In the wrist of a powered hand prosthesis, a lock ring turns on a fixed spindle, and this part keeps it from coming off. Measured from the spindle's 15 mm shoulder, an M13 x 0.75 thread runs from 1.2 to 4.3 mm. The lock ring's web ends level with the shoulder, and the ring has 0.15 mm of end float at its front; its 15 mm bore has a 0.3 mm chamfer. Behind the web the ring has an 18.2 mm recess, and other parts pass 4.5 mm behind the shoulder. An electrical socket 10 mm across stands out of the spindle's middle, so no tool can reach across the centre. Springs press the ring against this part with up to 160 N while the wearer turns the wrist, and a knock on the hand adds about 240 N on one side. It works in grease, and 150 are needed a year.

The part has to seat hard on the shoulder and offer the turning ring a smooth face. A ring nut does both. Because it tightens on the shoulder and not on the lock ring, the ring keeps its end float however hard the nut is driven. The ring rubs on the nut both ways as it turns, so thread locker, put on degreased threads, keeps the nut from working loose.

The outside is 17.8 mm, which leaves 0.2 mm all round in the recess. After the chamfers, the web bears on a band from 15.6 to 17.2 mm, about 41 mm². At 160 N that is 4 MPa, low for a greased face; a knock's 240 N on a quarter of the band adds only 23 MPa.

The nut is 4.3 mm high and ends level with the spindle, 0.2 mm short of the parts behind. A hexagon would waste bearing face in the round recess, so a slot 2 mm wide and 1.2 mm deep crosses the rear face. A forked key drives it on both sides of the socket. Stainless 303 turns freely and needs no plating that could wear off the running face.

CAD program (FreeCAD, mm):

```python
"""Ring nut. Tightened on the spindle's shoulder, at z = 10.5, which leaves the lock ring its end float. The slotted rear faces +z."""

import FreeCAD as App
import Part
from FreeCAD import Vector

LEAD_IN = 0.3
SPINDLE_SHOULDER = 10.5
SPINDLE_END = 14.8
NUT_THREAD = 13
NUT_D, NUT_SLOT, NUT_SLOT_DEPTH = 17.8, 2, 1.2

r, front = NUT_D / 2, SPINDLE_SHOULDER
nut = Part.makeCylinder(r, SPINDLE_END - front, Vector(0, 0, front))
nut = nut.makeChamfer(LEAD_IN, [e for e in nut.Edges if isinstance(e.Curve, Part.Circle)])

bore = Part.makeCylinder(NUT_THREAD / 2, SPINDLE_END + 1)
slot = Part.makeBox(
    NUT_D + 1, NUT_SLOT, NUT_SLOT_DEPTH + 1,
    Vector(-(NUT_D + 1) / 2, -NUT_SLOT / 2, SPINDLE_END - NUT_SLOT_DEPTH),
)
nut = nut.cut(bore).cut(slot)

result = nut
Part.show(result)
```
